- Lower housing of a benchtop vacuum oven: carries 100 kg laden, holds mains and controls, passes 90 m³/h of cooling air.
- From the bench under the front's middle, mm: x rearward, y left, z up.
- Bottom plate, z 16.2: screws x 52/242/432, y ±204; x 12/472, y 0.
- Deck, z 168.2: chamber screws M5, x 108.7/421.8, y ±180; x 170/350, y ±120; 0.8 adjustment. Pipe union 20 wide, x 458, y -81.5. Wire grommets for Ø20 holes, x 464, y 95/-25. Air gap above, y ±188 to 216.
- Front, y/z: switch 22x28.5, 176/88.5; controller 92x45, 53.5/88.5; gauge 36x36, -81.5/88.5; valves Ø18, -158/54.5 and Ø12, -158/130.
- Rear, x 484: tubes opposite valves; inlet 24.5x32.5, 165/68; fuse Ø12, 128/68; data socket 0/128; heat sink 48/80; earth stud M4, 196/68.
- Cabinet, 432.8 inside: screws z 161; x 108.5/275/441.5, and y 0/±166 behind.
- Hung component plate: M4, x 210/300/390, y -68.
- 600 a year.

Five faces need openings, and everything inside has to be fitted by hand. So the base is one upturned pan, open below, with deck, front, rear and sides folded from a single sheet. It is 1.52 mm DC01 steel, laser-cut and powder coated, with no welded corners.

The side walls end in full-length 20 mm lips, which stiffen the open edge and take six of the bottom plate's eight screws. Front and rear have only a 60 mm tab each, because full lips there would block the brake's punch.

Sixty slots of 51 x 4 mm in the sides open 0.012 m², so 90 m³/h enters at about 2 m/s. At 4 mm wide they keep fingers away from the mains. Eight deck slots, 56 x 11 mm, lie under the air gap at y ±198.

The chamber's M5 screws pass 6.6 mm holes and the union a 26 mm hole, so the chamber can be centred before anything is tightened. Edges that hands meet are broken by 0.3 mm.

CAD program (CadQuery, mm):

```python
"""Base. An upturned pan: deck, control panel, slotted sides and rear wall. Its origin is on the bench, under the panel."""

import cadquery as cq

FRONT, REAR, RIGHT, LEFT = (-1, 0, 0), (1, 0, 0), (0, -1, 0), (0, 1, 0)
SIDES = (-1, 1)
SHEET = 1.21
STOUT = 1.52
CORNER_RELIEF = 0.8
EDGE_BREAK = 0.3  # brushed onto the cut edges that a hand meets, on panels too large to tumble
BRUSHED_GAP = 0.35  # in the corners, where two such edges meet
CLEAR = {3: 3.4, 4: 4.5, 5: 5.5, 6: 6.6}
CLINCH = {3: (4.2, 6.3, 1.5), 4: (5.4, 7.9, 2), 5: (6.4, 8.7, 2), 6: (8.7, 11, 4)}  # hole, body, high
TAPPING_PILOT = 2.8
FOOT_H = 15
BASE_L, BASE_W, BASE_H = 484, 432, 152
BASE_LIP, BASE_TAB = 20, 60
BASE_Z = FOOT_H + SHEET
DECK_Z = BASE_Z + BASE_H
BOTTOM_SCREW_INSET = 12
BOTTOM_SCREW_SPAN = 380
VENT_L, VENT_W, VENT_X, VENT_Z = 51, 4, 199.5, 85.5
VENT_GRID = (73, 19.2, 5, 6)
DECK_SLOT, DECK_SLOT_X, DECK_SLOT_GRID = (56, 11), 262, (66, 396, 4, 2)
DECK_GROMMETS = MAINS_HOLE, PROBE_HOLE = [(464, 95), (464, -25)]
WIRE_GROMMET = (20, 15, 23)  # hole, bore, flange
INSTRUMENT_Z, SWITCH_Y, CONTROLLER_Y, GAUGE_Y = 88.5, 176, 53.5, -81.5
SWITCH_CUT, CONTROLLER_CUT, GAUGE_CUT = (22, 28.5), (92, 45), 36  # the controller's is 1/8 DIN
MAINS_Z, INLET_Y, FUSE_Y, EARTH_Y, EARTH_STUD = 68, 165, 128, 196, (4, 16)
INLET_CUT = (24.5, 32.5)
FUSE_NECK = 12
FUSE_FLATS = 11
DATA_Z = 128
DATA_CUT = (44, 24)
DATA_SCREW_Y = 31
COVER_SCREW_X, COVER_SCREW_Z = (108.5, 275, 441.5), 161
RAIL_SCREWS = (-166, 0, 166)
CHAMBER_X = 96
CHAMBER_L = 305
WALL = 4.76
CHAMBER_END = CHAMBER_X + CHAMBER_L
CHAMBER_BACK = CHAMBER_END + WALL
RIB_X = 124
SUPPORT_SCREW_Y = 180
SUPPORT_SCREW_OUT = 13
STAY_T = 2.28
STAY_Y = 107
STAY_SCREW_X = (170, 350)
SLIDE_GAP = 3
FRONT_SUPPORT_X, REAR_SUPPORT_X = RIB_X - STAY_T, CHAMBER_BACK + SLIDE_GAP
VALVE_Y = -158


class Valve:
    """An angle valve with a soft seat."""

    def __init__(self, z, grommet, neck):
        self.z, self.grommet, self.neck = z, grommet, neck


VACUUM = Valve(z=54.5, grommet=(15, 9.6, 18), neck=18)
VENT = Valve(z=130, grommet=(11, 6.4, 14), neck=12)
SPANNER_ROOM = 25.4  # from the ports' axes to the manifold's seat on the component plate: an open 19 spanner turns in 23
RISER_X = 458
UNION_HOLE = 26
PLATE_SCREW_X = (210, 300, 390)
PLATE_Y = GAUGE_Y + SPANNER_ROOM
PLATE_SCREW_Y = PLATE_Y - 12
STRIP_X = 375
SINK_Y = 48
SINK_Z = 80
SINK_SCREWS = 58
TIE_SLOT = (7, 2.5)
TIE_BRIDGE = 8
DECK_TIES = {"inlet": (372, 150, FRONT), "side": (236, 150, FRONT), "switch": (95, 170, FRONT),
             "front": (95, 140, REAR), "across": (180, 70, RIGHT), "corner": (180, -15, RIGHT), "oven": (STRIP_X, 30, LEFT),
             "grommet": (398, MAINS_HOLE[1], REAR), **{k: (x, PROBE_HOLE[1], FRONT) for k, x in (("rear", 395), ("middle", 315), ("board", 230))},
             **{f"probes' {k}": (x, 0, FRONT) for k, x in (("rear", 395), ("middle", 305), ("front", 215))}}


def channel(plane, wide, deep, t):
    """Section of a U that opens toward +y."""
    return (
        cq.Workplane(plane)
        .moveTo(-wide / 2, deep)
        .vLineTo(2 * t)
        .tangentArcPoint((2 * t, -2 * t))
        .hLineTo(wide / 2 - 2 * t)
        .tangentArcPoint((2 * t, 2 * t))
        .vLineTo(deep)
        .hLineTo(wide / 2 - t)
        .vLineTo(2 * t)
        .tangentArcPoint((-t, -t))
        .hLineTo(-wide / 2 + 2 * t)
        .tangentArcPoint((-t, t))
        .vLineTo(deep)
        .close()
    )


def folded_lip(plane, side, wide, deep, t, lip):
    """Section of the upper half of a wall, with its lip folded inward."""
    return (
        cq.Workplane(plane)
        .moveTo(side * wide / 2, deep / 2)
        .vLineTo(deep - 2 * t)
        .tangentArcPoint((-side * 2 * t, 2 * t))
        .hLineTo(side * (wide / 2 - lip))
        .vLineTo(deep - t)
        .hLineTo(side * (wide / 2 - 2 * t))
        .tangentArcPoint((side * t, -t))
        .vLineTo(deep / 2)
        .close()
    )


def pan(length, width, depth, t, lip, tab, gap):
    """A sheet on z = 0 with four walls folded up and closed corners with reliefs.
    The walls at the ends of x have the lip only as a tab, which leaves room for the brake's punch."""
    bend, short = 2 * t, 2 * (t + gap)
    part = cq.Workplane("XY")
    for plane, across, along, wall, lipped in (("XZ", length, width, width - short, tab), ("YZ", width, length, length, length - short)):
        part = part.union(channel(plane, across, depth / 2, t).extrude(along / 2 - bend - CORNER_RELIEF, both=True))
        for side in SIDES:
            middle = side * (across - t) / 2
            recess = (
                cq.Workplane(plane)
                .center(middle, depth)
                .rect(t, 2 * bend + t * (lipped == tab))
                .extrude((lipped + short) / 2, both=True)
            )
            upright = (
                cq.Workplane(plane)
                .center(middle, (depth + bend) / 2)
                .rect(t, depth - bend)
                .extrude(wall / 2, both=True)
                .cut(recess)
            )
            part = part.union(upright)
            part = part.union(folded_lip(plane, side, across, depth, t, lip).extrude(lipped / 2, both=True))
    return part


def cut_edges(part, t):
    """Where the cut faces of a sheet piece meet its two sides, but for the small reliefs at its bends.
    Holes for screws, clinch nuts and snap-in parts are drawn after these edges are broken, as they grip by a square edge."""
    cut = part.faces().filter(lambda face: 2 * face.Area() < t * face.outerWire().Length())
    return cut.edges().filter(lambda edge: edge.Length() > 4 * t)


BOTTOM_SCREWS = [(k * BOTTOM_SCREW_SPAN / 2, s * (BASE_W / 2 - BOTTOM_SCREW_INSET)) for k in (-1, 0, 1) for s in SIDES] + [
    (s * (BASE_L / 2 - BOTTOM_SCREW_INSET), 0) for s in SIDES]
SUPPORT_SCREWS = [(x, s * SUPPORT_SCREW_Y) for x in (FRONT_SUPPORT_X - SUPPORT_SCREW_OUT, REAR_SUPPORT_X + SUPPORT_SCREW_OUT) for s in SIDES]
STAY_SCREWS = [(x, s * (STAY_Y + SUPPORT_SCREW_OUT)) for s in SIDES for x in STAY_SCREW_X]


def panel_openings():
    """The control panel's cut-outs, in the product's y and z."""
    sketch = cq.Workplane("YZ")
    for y, (wide, high) in ((SWITCH_Y, SWITCH_CUT), (CONTROLLER_Y, CONTROLLER_CUT), (GAUGE_Y, (GAUGE_CUT, GAUGE_CUT))):
        sketch = sketch.moveTo(y, INSTRUMENT_Z).rect(wide, high)
    for valve in (VACUUM, VENT):
        sketch = sketch.moveTo(VALVE_Y, valve.z).circle((valve.neck + 0.5) / 2)
    return sketch


part = (
    pan(BASE_L, BASE_W, BASE_H, STOUT, BASE_LIP, BASE_TAB, BRUSHED_GAP)
    .rotate((0, 0, 0), (1, 0, 0), 180)
    .translate((BASE_L / 2, 0, DECK_Z))
)
vents = (  # both sides
    cq.Workplane("XZ")
    .center(VENT_X, VENT_Z)
    .rarray(*VENT_GRID)
    .slot2D(VENT_L, VENT_W)
    .extrude(BASE_W, both=True)
)
part = part.cut(vents)
part = cut_edges(part, STOUT).chamfer(EDGE_BREAK)

cover_screws = (
    cq.Workplane("XZ")
    .pushPoints([(x, COVER_SCREW_Z) for x in COVER_SCREW_X])
    .circle(TAPPING_PILOT / 2)
    .extrude(BASE_W, both=True)
)
part = part.cut(cover_screws).cut(panel_openings().extrude(STOUT))

# rear wall
rear = cq.Plane(origin=(BASE_L, 0, 0), xDir=(0, 1, 0), normal=(1, 0, 0))
rear_holes = (
    cq.Workplane(rear)
    .moveTo(VALVE_Y, VACUUM.z).circle(VACUUM.grommet[0] / 2)
    .moveTo(VALVE_Y, VENT.z).circle(VENT.grommet[0] / 2)
    .moveTo(EARTH_Y, MAINS_Z).circle(EARTH_STUD[0] / 2)
    .pushPoints([(s * DATA_SCREW_Y, DATA_Z) for s in SIDES]).circle(TAPPING_PILOT / 2)
    .pushPoints([(SINK_Y, SINK_Z + s * SINK_SCREWS / 2) for s in SIDES]).circle(CLEAR[4] / 2)
    .pushPoints([(y, COVER_SCREW_Z) for y in RAIL_SCREWS]).circle(TAPPING_PILOT / 2)
    .extrude(-STOUT)
)
inlet = cq.Workplane(rear).center(INLET_Y, MAINS_Z).rect(*INLET_CUT).extrude(-STOUT).edges("|X").fillet(2)
data = cq.Workplane(rear).center(0, DATA_Z).rect(*DATA_CUT).extrude(-STOUT).edges("|X").fillet(3)
fuse_flats = cq.Workplane(rear).center(FUSE_Y, MAINS_Z).rect(FUSE_FLATS + 0.4, FUSE_NECK + 1.5).extrude(-STOUT)
fuse = cq.Workplane(rear).center(FUSE_Y, MAINS_Z).circle((FUSE_NECK + 0.5) / 2).extrude(-STOUT).intersect(fuse_flats)
part = part.cut(rear_holes).cut(inlet).cut(data).cut(fuse)

deck_slots = (
    cq.Workplane("XY", origin=(DECK_SLOT_X, 0, DECK_Z))
    .rarray(*DECK_SLOT_GRID)
    .slot2D(*DECK_SLOT)
    .extrude(-STOUT)
)
tie_slots = (
    cq.Workplane("XY", origin=(0, 0, DECK_Z))
    .pushPoints([(x, y + s * TIE_BRIDGE / 2) for x, y, way in DECK_TIES.values() if way[0] for s in SIDES])
    .slot2D(*TIE_SLOT)
    .pushPoints([(x + s * TIE_BRIDGE / 2, y) for x, y, way in DECK_TIES.values() if not way[0] for s in SIDES])
    .slot2D(*TIE_SLOT, 90)
    .extrude(-STOUT)
)
deck_holes = (
    cq.Workplane("XY", origin=(0, 0, DECK_Z))
    .pushPoints(DECK_GROMMETS).circle(WIRE_GROMMET[0] / 2)
    .moveTo(RISER_X, GAUGE_Y).circle(UNION_HOLE / 2)
    .pushPoints(SUPPORT_SCREWS + STAY_SCREWS).circle(CLEAR[6] / 2)  # wide, to centre the chamber in the cabinet
    .pushPoints([(x, PLATE_SCREW_Y) for x in PLATE_SCREW_X]).circle(CLINCH[4][0] / 2)
    .extrude(-STOUT)
)
part = part.cut(deck_slots).cut(tie_slots).cut(deck_holes)

bottom_screws = (
    cq.Workplane("XY", origin=(BASE_L / 2, 0, BASE_Z))
    .pushPoints(BOTTOM_SCREWS)
    .circle(TAPPING_PILOT / 2)
    .extrude(2 * STOUT, both=True)
)
result = part.cut(bottom_screws)
```
